A steel ball of 5 mm steers and swings in a socket at the tip of a model car's suspension arm, and this part is the half of the socket that the stud passes through. Datum is the ball's centre. A metal plug with the other half bears on the part in the plane of the centre. The arm's hole is 7.5 mm wide and closes in a 118° cone to a 6.4 mm opening, 1.5 mm from the centre. The stud has a 3.6 mm collar that must pass at assembly, and a 1.9 mm neck with a 0.5 mm fillet at the ball. It leans up to 37°. Held wheels pull the ball toward the opening with about 53 N. Dust gets in, and regreasing is rare. Quantity: 2,000 a year.

Rare grease and a steel ball call for acetal, which slides dry. Turning from rod gives a true socket at 2,000 a year.

The socket is 5.1 mm across, so the ball keeps 0.1 mm of play when the plug is tight. The mouth is the compromise. At 4.5 mm it passes the 3.6 mm collar and lets the neck lean a little over 37°, yet still holds the 5 mm ball. The ring that carries the pull has π/4 x (5² - 4.5²) = 3.7 mm², so 53 N presses with about 14 MPa, which acetal bears. Outside the mouth a 45° flare keeps the edge off the neck.

The outside is 7.4 mm, a loose fit in the 7.5 mm hole. A cone at its foot matches the one in the arm, so the seat centres itself and passes the load to the arm over the whole ring.

The part in build123d (millimetres):

```python
"""Ball seat. The half of the socket that the stud passes through, toward -z; origin in the ball's centre."""

import math
from build123d import *

DRILL_POINT = 118
BALL_D = 5
BALL_PLAY = 0.1
SEAT_D = 7.4
SEAT_FRONT = 1.5
SEAT_STOP_D = 6.4
SEAT_MOUTH_D = 4.5


def outline(corners, plane=Plane.XY):
    """A closed sketch through corners (u, v) or (u, v, radius)."""
    with BuildSketch(plane) as shape:
        Polygon(*[corner[:2] for corner in corners], align=None)
        for corner in corners:
            if len(corner) > 2:
                fillet(shape.vertices().sort_by_distance(corner[:2])[0], corner[2])
    return shape.sketch


def point_length(d):
    return d / 2 / math.tan(math.radians(DRILL_POINT / 2))


def turned(corners):
    """The half section (radius, z) of a turned piece."""
    return outline(corners, Plane.XZ)


SOCKET_R = (BALL_D + BALL_PLAY) / 2
SEAT_LIP = -math.sqrt(SOCKET_R**2 - (SEAT_MOUTH_D / 2) ** 2)
SEAT_FLARE_R = SEAT_MOUTH_D / 2 + SEAT_FRONT + SEAT_LIP
SEAT_CONE = [(SEAT_D / 2, point_length(SEAT_D - SEAT_STOP_D) - SEAT_FRONT), (SEAT_STOP_D / 2, -SEAT_FRONT)]

with BuildPart() as seat:
    revolve(turned([(0, 0), (SEAT_D / 2, 0), *SEAT_CONE, (SEAT_FLARE_R, -SEAT_FRONT), (SEAT_MOUTH_D / 2, SEAT_LIP), (0, SEAT_LIP)]))
    Sphere(SOCKET_R, mode=Mode.SUBTRACT)

result = seat.part
```
